Design the lever that lets a circuit breaker open while somebody holds its handle on. It turns on a moving carrier. Datum: its pivot, a 2.3 mm steel shoulder with 3.1 mm between the end faces. Positions are for the breaker off, X forward and Y up.
- A 1.5 mm wire link pushes at (-3.4, -2.5).
- A catch bars it near (-6.9, -5.6). The catch's blocking face lies on the line from the pivot through that point and begins 8.6 mm out. The overlap should be 0.6 mm.
- Once freed, it folds 57° at most, clockwise with forward to the right. Its end then passes a hub whose rim is 9.7 mm from the pivot.
- A return spring of 0.35 mm wire, on the carrier's side, has a leg that ends about 4 mm below the pivot.
- A ledge of the carrier at (2.8, -3.0) stops the return.
- If jammed when off, 30 N on the handle gives 30 x 12.8 / 5 = 77 N in the link.
- It separates the link from live copper. Yearly need: 2 million.

Pivot, link and catch lie almost on one line, so the lever is a straight arm 2.8 mm thick. The link acts 4.2 mm from the pivot and the catch 8.9 mm, so the catch sees only 77 x 4.2 / 8.9 = 36 N.

The nose reaches 9.2 mm. That gives the 0.6 mm overlap and still passes the hub when the lever folds. Its latch face stands 0.3 mm clear of the catch when the heel rests on the carrier's ledge, so the catch can drop back in without rubbing.

The weakest section is the nose just beyond the link's eye, 1.6 mm deep. There 36 N x 2.7 mm / 1.2 mm³ gives about 80 MPa. Unfilled nylon that has taken up moisture would yield, so I mould it in PA6 with 30% glass, flame-retardant and insulating. The eye keeps 1.2 mm of wall round its 1.6 mm hole. A peg on the carrier's side takes the spring's leg. The gate is on the boss, away from the latch face.

The part in build123d (millimetres):

```python
"""Latch lever. About its rivet."""

from math import acos, asin, atan2, degrees
from build123d import *

RIB = 1.2
FIT = 0.05  # a side, at the pivots of the mechanism
WINDOW_AT = Vector(-1.2, 9.5)
HANDLE, SWING = Vector(59, -9.5), 80
MAIN = Vector(45.5, 7)
BOSS_R = 2.2
LEVER_Z = (2.2, 5)
CRANK = 5
LINK_L = 11.6
LINK_D = 1.5
LEVER_PIVOT, LINK_EYE, LEVER_L, BITE, RESET_GAP = Vector(13, -2), Vector(9.6, -4.5), 8.9, 0.6, 0.3
STUD_D = 2.3
RED_R = 17.4
FLAG_R = 18.7
FLAG_SPAN = 10
STOP_D = 2.1
LOST = 2.2
PEG_D = 1.6
PEG_H = 1.5
RESET_WIRE = 0.35
RESET_R = 2.1
RESET_TURNS = 6.35
RESET_LEGS = (7.6, 3.6)


def turn(point, angle):
    return Vector(point).rotate(Axis.Z, angle)


def bearing(way):
    return degrees(atan2(way.Y, way.X))


def knee(a, from_a, b, from_b):
    """The point at these distances from a and b, on the right of the line from a to b."""
    span = (b - a).length
    return a + turn((from_a, 0), bearing(b - a) - degrees(acos((from_a**2 + span**2 - from_b**2) / (2 * from_a * span))))


EYE = LINK_EYE - LEVER_PIVOT
CRANK_OFF = knee(HANDLE, CRANK, MAIN + LINK_EYE, LINK_L)
CRANK_ON = HANDLE + turn(CRANK_OFF - HANDLE, SWING)
THROW = bearing(knee(CRANK_ON, LINK_L, MAIN, LINK_EYE.length) - MAIN) - bearing(LINK_EYE)
TOOTH = knee(Vector(), (LEVER_PIVOT.length**2 - LEVER_L**2) ** 0.5, LEVER_PIVOT, LEVER_L)  # its load passes through the main pin
GREEN_ANGLE = degrees(asin((WINDOW_AT.Y - MAIN.Y) / FLAG_R)) + 0.5
RED_ANGLE = GREEN_ANGLE - THROW + LOST / 2
OVERFOLD = bearing(knee(MAIN + LEVER_PIVOT, EYE.length, HANDLE, CRANK + LINK_L) - MAIN - LEVER_PIVOT) - bearing(EYE) % 360  # the freed handle passes dead centre
FOLD_STOP = turn((LEVER_L - 1, -STOP_D / 2), bearing(TOOTH - LEVER_PIVOT) + OVERFOLD)  # from the lever's rivet
RESET_ANGLE = bearing(FOLD_STOP) - degrees(acos((RESET_R + (RESET_WIRE + STOP_D) / 2) / FOLD_STOP.length))
RESET_END = RESET_ANGLE - 360 * RESET_TURNS


def rect(x0, x1, y0, y1, mode=Mode.ADD):
    """A rectangle by its edges."""
    with Locations(((x0 + x1) / 2, (y0 + y1) / 2)):
        Rectangle(abs(x1 - x0), abs(y1 - y0), mode=mode)


def disc(at, d, mode=Mode.ADD):
    with Locations(at):
        Circle(d / 2, mode=mode)


def band(points, t=RIB, r=0.3):
    """A face of even thickness t along the points, with inside radius r at the corners."""
    with BuildSketch(mode=Mode.PRIVATE) as face:
        with BuildLine():
            FilletPolyline(points, radius=r + t / 2) if len(points) > 2 else Line(points)
        trace(line_width=t)
    return face.sketch


reach, peg = LEVER_L + BITE / 2, turn((RESET_R + (RESET_WIRE + PEG_D) / 2, PEG_D / 2 - RESET_LEGS[1]), RESET_END)
with BuildPart() as lever:
    with BuildSketch():
        Circle(BOSS_R)
        disc(EYE, 4)
        disc(peg, PEG_D + 0.8)
        add([band([(0, 0), EYE], 4), band([(0, 0), peg], PEG_D + 0.8)])
        with Locations(Rot(Z=bearing(TOOTH - LEVER_PIVOT))):  # nose, on the catch's tooth
            Polygon((0, RESET_GAP), (reach, RESET_GAP), (reach - 0.3, 1.8), (0, BOSS_R), align=None)
        with Locations(Pos(-LEVER_PIVOT) * Rot(Z=RED_ANGLE - FLAG_SPAN / 2)):  # heel, against the carrier's nose
            rect(LEVER_PIVOT.length - 1, RED_R - 0.4, -1.6, -0.05)
        Circle(STUD_D / 2 + FIT, mode=Mode.SUBTRACT)
        disc(EYE, LINK_D + 2 * FIT, Mode.SUBTRACT)
    extrude(amount=LEVER_Z[1] - LEVER_Z[0])
    with BuildSketch():  # peg of the reset spring
        disc(peg, PEG_D)
    extrude(amount=-PEG_H)

result = lever.part
```
